This plate carries a bucket-top grain crusher on a lid with a 240 mm opening, which it must cover when centred; machine and grain load it with about 275 N. From the motor's axis, x toward the gate: the motor has a 14 mm shaft and four M5 threads at 56 x 76 mm (x by y); grain enters through 30 mm at x = 66; a gate 52 x 1.2 mm slides under the plate along x, its tip coming in to x = 49, and must stay above the lid. The gate's M4 screw, with a spring that presses the gate up against the plate, is at (96.5, 20.5). M4 studs stand at (40.8, ±83.9), (−52.4, 0) and (84, −49), M5 studs at radius 98, at 140° and 320°. A sieve hoop, 182 mm outside and 1 mm thick, butts against the underside and needs centring. We need 20,000 a year.

The brief asks for one plate that seats, guides and centres everything, so I press the guiding forms into it instead of adding rails and pins. It is 2 mm DC01, 254 mm square, which overlaps the centred opening by 7 mm a side.

A channel 2 mm deep is pressed up from x = 43 to the edge. Its roof is 52.6 mm wide, 0.3 mm wider than the gate on each side, and the gate runs 0.8 mm clear of the lid. The flanks slope at 45° so that the sheet draws easily.

Six dimples, 2 mm deep, point down. Four stand inside the hoop and two outside, each with 0.2 mm of play, so the hoop can move neither way.

All holes are pierced in one stroke after pressing, so forming can't shift them against each other. The shaft gets 15 mm and the motor's screws 5.5 mm.

The model, in build123d:

```python
"""Base."""

from build123d import *

FLIP = Rot(180, 0, 0)
HOLDER_ANGLES = (140, 320)
BASE_W, BASE_T, BASE_CORNER = 254, 2, 16
M4 = 4
M5 = 5
M5_CLEAR = 5.5
FEED_X, INLET_D = 66, 30
CHANNEL_X, CHANNEL_W, CHANNEL_H = 43, 52.6, 2  # pressed up in the base: the gate runs in it, clear of the bucket's rim
GATE_SCREW_AT, GATE_SCREW_HOLE = (96.5, 20.5), 4.1  # just outside the sieve
DIMPLE_D = 5
DIMPLE_H = 2
DIMPLE_CIRCLE = 85.3
DIMPLE_OUTSIDE = 95.7
ROOF_DIMPLES = ((30, DIMPLE_CIRCLE), (50, DIMPLE_OUTSIDE), (78, DIMPLE_CIRCLE))  # to each side of the gate, for the sieve's top edge
PILLAR_CIRCLE = 98
MOTOR_HOLES = (56, 76)
SHAFT_D = 14
HOUSING_X = 32
HOUSING_R = 94
HOUSING_T = 0.8
LUG_HOLE, LUG_SAG = 8.5, 0.34  # the housing, a round wall on the plate, has lugs inside it for three of the M4 studs: hole from a lug's back, and the gap between that flat back and the wall
HOUSING_LUG_ANGLES = (84, 180, 276)  # a socket reaches their nuts from above
HOUSING_LUG_R = HOUSING_R - HOUSING_T - LUG_SAG
CAPACITOR_AT = (84, -49)
FEET = [Pos(HOUSING_X, 0) * Rot(0, 0, a) * Pos(HOUSING_LUG_R - LUG_HOLE, 0) for a in HOUSING_LUG_ANGLES]
PILLARS = [Rot(0, 0, a) * Pos(PILLAR_CIRCLE, 0) for a in HOLDER_ANGLES]
BASE_DIMPLES = [Rot(0, 0, side * a) * Pos(r, 0) for a, r in ROOF_DIMPLES for side in (-1, 1)]
BASE_HOLES = ((SHAFT_D + 1, [Pos()]), (M5_CLEAR, list(GridLocations(*MOTOR_HOLES, 2, 2))), (INLET_D, [Pos(FEED_X, 0)]),
              (GATE_SCREW_HOLE, [Pos(*GATE_SCREW_AT)]), (M4, [*FEET, Pos(*CAPACITOR_AT)]), (M5, PILLARS))


def dimple(d, h):
    return Solid.make_cone(d / 2 + h, d / 2, h)


def embossed(plate, t, raised, sunk):
    """A plate with forms pressed up and down; each form stands on its underside."""
    with BuildPart() as sheet:
        add([plate, *sunk, *[Pos(0, 0, t) * form for form in raised]])
        add([*raised, *[Pos(0, 0, t) * form for form in sunk]], mode=Mode.SUBTRACT)
    return sheet.part


def base_form(width=BASE_W):
    """The base as pressed, without its holes."""
    with BuildPart() as channel:
        with BuildSketch(), Locations((width / 2, 0)):
            Rectangle(width - 2 * (CHANNEL_X - CHANNEL_H), CHANNEL_W + 2 * CHANNEL_H)
        extrude(amount=CHANNEL_H, taper=45)
        split(bisect_by=Plane.YZ.offset(width / 2), keep=Keep.BOTTOM)  # it runs out at the edge
    with BuildPart() as plate:
        with BuildSketch():
            RectangleRounded(width, width, BASE_CORNER)
        extrude(amount=BASE_T)
    return embossed(plate.part, BASE_T, [channel.part], [place * FLIP * dimple(DIMPLE_D, DIMPLE_H) for place in BASE_DIMPLES])


with BuildPart() as base:
    add(base_form())
    for d, places in BASE_HOLES:
        with Locations(*places):
            Hole(d / 2)

result = base.part
```
